A belt end has to be held without glue or crimping, so that a fitter can lay in a new belt. This small piece lies under the belt and grips its teeth; 3,000 a year.

The belt has a 2 mm pitch and is 10 wide. Its teeth are 0.75 high, 1.3 at the root and 0.8 at the tip, and its back is 0.63 above the tooth land. Belt and piece share a slot in an aluminium clamp: 4.3 high, 24 long, closed at one side and open at the other, 13.6 deep. A half-round groove of 2 mm radius crosses the slot's floor halfway along its length and takes the pull. The piece slides in from the open side.

The belt pulls with up to 140 N, always the same way, but rising and falling with each stroke. The air is dry and dusty.

140 N on a 2 mm pitch wants many teeth at once. A 22 mm strip has eleven gaps, so each belt tooth carries about 13 N. The gaps are the belt's own tooth shape with 0.05 mm of room.

The belt can only let go by climbing 0.75 mm out of the gaps. I make the strip 3.48 mm thick; with the 0.63 mm of belt above it, that leaves 0.19 mm of play in the slot, so it can't climb.

Underneath, a half-round key of 1.9 mm radius drops into the clamp's groove and runs the full 13.1 mm width. The pull shears it over 3.8 x 13.1 mm, under 3 N/mm².

Such fine teeth would be slow to cut, while a mould forms them and the key in one shot. PA6 with 30 % glass keeps the pitch true under load.

CAD program (CadQuery, mm):

```python
"""Toothed strip. Lies under the belt, its teeth up; z is the belt's land."""

import math
import cadquery as cq

HEIGHT = 78
MID = HEIGHT / 2                  # height of pulleys and motor
PITCH, TEETH = 2, 29
PITCH_R = PITCH * TEETH / (2 * math.pi)
LINE = 0.25                       # cords above the belt's land
TOOTH_H = 0.75
TOOTH_ROOT, TOOTH_TIP = 1.3, 0.8
LAND_R = PITCH_R - LINE
GROOVE_GAP = 0.05                 # room round the belt's tooth
CLAMP_SLOT, CLAMP_SLOT_END = (44.4, 48.7), -5.4
STRIP_L, STRIP_KEY, STRIP_END = 22, 1.9, 7.8


def tooth(gap=0.0):
    """Corners of one belt tooth on the land, from one root to the other: (along, depth)."""
    return [(-TOOTH_ROOT / 2 - gap, 0), (-TOOTH_TIP / 2 - gap, TOOTH_H + gap), (TOOTH_TIP / 2 + gap, TOOTH_H + gap), (TOOTH_ROOT / 2 + gap, 0)]


low = CLAMP_SLOT[0] - (MID + LAND_R) + 0.05
count = round(STRIP_L / PITCH)
points = [(-STRIP_L / 2, low), (-STRIP_L / 2, -0.05)]
for i in range(count):
    x = (i - (count - 1) / 2) * PITCH
    points += [(x + a, -0.05 - d) for a, d in tooth(GROOVE_GAP)]
points += [(STRIP_L / 2, -0.05), (STRIP_L / 2, low)]

length = STRIP_END - CLAMP_SLOT_END - 0.1
strip = cq.Workplane("XZ", origin=(0, STRIP_END, 0)).polyline(points).close().extrude(length)
key = (
    cq.Workplane("XZ", origin=(0, STRIP_END, 0))
    .moveTo(-STRIP_KEY, low)
    .threePointArc((0, low - STRIP_KEY), (STRIP_KEY, low))
    .close()
    .extrude(length)
)

result = strip.union(key)
```
